With this lever an operator switches a 630 A feeder: it swings 90 degrees, centred on straight ahead, about an upright pivot 55 mm behind the door's face and 108 mm from the front's left edge. The hand may push with 250 N, and the drive asks for up to 34 N m through an 8 mm cross pin 27 mm from the pivot. The lever turns on 8 mm pins outside a bracket 91 mm high, passes two door slots 6.8 mm high whose outer edges are 101.5 mm apart, and may stand 170 mm out into the aisle. For locking in OFF, a steel slide 20 mm wide and 3 mm thick runs 7 mm through it towards the door and takes three 4 mm shackles; 3,000 levers a year.

The grip's centre lies 193 mm from the pivot, so 34 N m needs 34 / 0.193 = 176 N before friction, below the 250 N allowed. One moulding in PA6-GF30 V0 makes grip, hub and both arms.

At 250 N the cross pin carries 250 × 193 / 27 = 1,790 N, or 895 / (8 × 4.5) = 25 MPa in the hole of each 4.5 mm arm.

The arms bring the 27 mm hub to 1.5 mm in front of the door at both ends of the swing. From there the grip bends off by 30 degrees. In line with the arms it would stand beyond the front's left edge in OFF; bent by 45 degrees it would leave 5 mm for the fingers in ON, where it now leaves 30 mm.

Slots core the grip into ribs of about 4 mm, because a solid bar would sink. A 5 mm slot takes the shackles. The arms beside the bored hub have little or no margin at 250 N and need a proof load.

CAD program (build123d, mm):

```python
"""Handle. The origin is the middle of the hub, Z is up and the grip points to -Y; the pivot lies 99 mm from the origin,
60 degrees from X towards Y. On the door, with X to the right and Y to the rear, it stands in OFF turned 15 degrees
clockwise from this, seen from above."""

from contextlib import contextmanager
from math import atan2, cos, degrees, radians, sin
from build123d import *

WALL = 3
RIM = 2.5
DRAFT = 0.6
PLAY = 0.3
SMALL_PILOT = 3.4
SWING = 90
ARM = 99
ARM_T = 4.5
HANDLE_Z = (96, 196)
HUB_D, HUB_BORE, ARM_END_D, GRIP_TURN, GRIP_REACH, GRIP_W = 27, 20, 34, 15, 113, 22
GRIP_SLOTS, GRIP_PITCH, GRIP_SLOT = 11, 8.6, 4.8
PUSH_R = 27
HANDLE_PIN = 8
BRACKET_T = 3
SHACKLE_SLOT = (-21, 56, 5)
PADLOCK_H = 20
HANDLE_HALF = (HANDLE_Z[1] - HANDLE_Z[0]) / 2


def polar(radius, angle, about=(0, 0)):
    return about[0] + radius * cos(radians(angle)), about[1] + radius * sin(radians(angle))


ARM_ANGLE = 90 - SWING / 2 + GRIP_TURN
PRESS = 0.04
PLANES = {"X": Plane.YZ, "Y": Plane.XZ, "Z": Plane.XY}
OUT = Mode.SUBTRACT


@contextmanager
def pad(axis, start, end, lean=0, mode=Mode.ADD, within=None, root=0, nose=0):
    """Extrudes the sketch of its block along an axis; with lean (draft) it narrows from start to end.
    root is the radius in which it meets the piece, nose the radius round its end."""
    way = getattr(Axis, axis).direction
    with BuildSketch(Plane(way * start, PLANES[axis].x_dir, PLANES[axis].z_dir), mode=Mode.PRIVATE) as drawn:
        yield
    bodies = [Solid.extrude(face, way * (end - start)) for face in drawn.sketch.faces()]
    if lean:
        neutral = Plane(way * start, z_dir=way * (end - start))
        bodies = [b.draft([f for f in b.faces() if abs(f.normal_at().dot(way)) < 0.5], neutral, lean) for b in bodies]
    if nose:
        bodies = [b.fillet(nose, b.faces().sort_by(Axis((0, 0, 0), way * (end - start)))[-1].edges()) for b in bodies]
    add([b & within for b in bodies] if within else bodies, mode=mode)
    if root:
        round_root(root)


def round_root(radius):
    """Fillets the inside corners that the last feature made."""
    new, normals = set(edges(Select.LAST)), {}
    for face in faces():
        for edge in (e for e in face.edges() if e in new):
            normals.setdefault(edge, []).append(face.normal_at(edge @ 0.5))
    fillet([edge for edge, sides in normals.items() if sides[0].cross(sides[-1]).dot(edge % 0.5) < -0.5], radius)


def pocket(axis, start, end, lean=0, nose=0):
    return pad(axis, start, end, lean, OUT, nose=nose)


def rect(u0, u1, v0, v1, r=0, grow=0, mode=Mode.ADD):
    size = abs(u1 - u0) + 2 * grow, abs(v1 - v0) + 2 * grow
    with Locations(((u0 + u1) / 2, (v0 + v1) / 2)):
        RectangleRounded(*size, r, mode=mode) if r else Rectangle(*size, mode=mode)


def rects(places, width, height, mode=Mode.ADD):
    with Locations(*places):
        Rectangle(width, height, mode=mode)


def discs(places, diameter, mode=Mode.ADD):
    with Locations(*places):
        Circle(diameter / 2, mode=mode)


def slots(places, length, width, turn=0):
    with Locations(*places):
        SlotOverall(length, width, rotation=turn)


def outline(corners, r=0, mode=Mode.ADD):
    """A polygon; a corner's third number is its own radius."""
    face = Face(Wire.make_polygon([c[:2] for c in corners]))
    for u, v, radius in ((*c, r)[:3] for c in corners):
        if radius:
            face = face.fillet_2d(radius, [face.vertices().sort_by_distance((u, v, 0))[0]])
    add(face if face.normal_at().Z > 0 else -face, mode=mode)


def crown(z0, z1, turn=0):
    """Draft for the handle's plates: they thin from their middle line to both edges."""
    with BuildPart() as body:
        with pad("Y", -150, 150):
            outline([(0, z0), (40, z0 + 0.6), (40, z1 - 0.6), (0, z1), (-40, z1 - 0.6), (-40, z0 + 0.6)])
    return body.part.rotate(Axis.Z, turn)


top, under, half, hub = HANDLE_HALF, HANDLE_HALF - ARM_T, GRIP_W / 2, HUB_D / 2
pivot, bar = polar(ARM, ARM_ANGLE), -GRIP_REACH + 12
flank = 90 + degrees(atan2((ARM_END_D - HUB_D) / 2, ARM))
ribs = [(bar, GRIP_PITCH * (i - GRIP_SLOTS // 2)) for i in range(GRIP_SLOTS)]
with BuildPart() as handle:
    with pad("Z", under, top, within=crown(under, top, ARM_ANGLE - 90)):  # arm
        Circle(hub)
        discs([pivot], ARM_END_D)
        outline([polar(hub, ARM_ANGLE + flank), polar(hub, ARM_ANGLE - flank),
                 polar(ARM_END_D / 2, ARM_ANGLE - flank, pivot), polar(ARM_END_D / 2, ARM_ANGLE + flank, pivot)])
    with pad("Z", under, top, within=crown(under, top)):  # cheek of the grip
        outline([(-hub, 0), (-half, -GRIP_REACH, 9), (half, -GRIP_REACH, 9), (half, -35, 2), (-8, -14), (-8, 0)])
    with pad("Z", under - 2, top - RIM, within=crown(under - 2, top - RIM)):  # sunk neck between them
        outline([(-11, 0), (-11, -15), (0, -38), (half - 1, -37.5), (half - 1, 0)])
    with pad("Z", 0, under + 1):  # hub with its flat and web, and the grip
        Circle(hub)
        rect(-hub, 0, -8, 0)
        rect(-1.5, 1.5, -28, 0)
        rect(1 - half, half - 1, bar - half, bar + half, r=8)
    with pocket("Z", top, PADLOCK_H / 2 + WALL, DRAFT):
        Circle(HUB_BORE / 2)
    with pocket("Z", top, under):
        discs([pivot], HANDLE_PIN + 0.2)
        discs([polar(ARM - PUSH_R, ARM_ANGLE)], HANDLE_PIN - PRESS)
    mirror(about=Plane.XY)
    with pocket("X", -2, 2):
        slots([(SHACKLE_SLOT[0], 0)], *SHACKLE_SLOT[1:], 90)
    with pocket("X", hub, WALL / 2, DRAFT):  # the padlock slide's channel and boss
        Rectangle(HUB_D + 2, PADLOCK_H + 2 * PLAY)
    for floor, width in ((-5.5, 20), (-9.5, 13)):
        with pocket("X", WALL / 2, floor, DRAFT):
            Rectangle(width, PADLOCK_H)
            Rectangle(width, WALL, mode=OUT)
            Rectangle(WALL, PADLOCK_H, mode=OUT)
            Circle(HANDLE_PIN / 2, mode=OUT)
    with pad("X", WALL / 2, WALL / 2 + BRACKET_T + 0.5, DRAFT):
        Circle(HANDLE_PIN / 2)
    with pocket("X", WALL / 2 + BRACKET_T + 0.5, -9, DRAFT):
        Circle(SMALL_PILOT / 2 + 0.05)
    with pocket("X", half, 0, DRAFT):
        rects(ribs, GRIP_W + 2, GRIP_SLOT)
    with pocket("X", half, -7, DRAFT):
        rects(ribs, 14, GRIP_SLOT)

result = handle.part
```
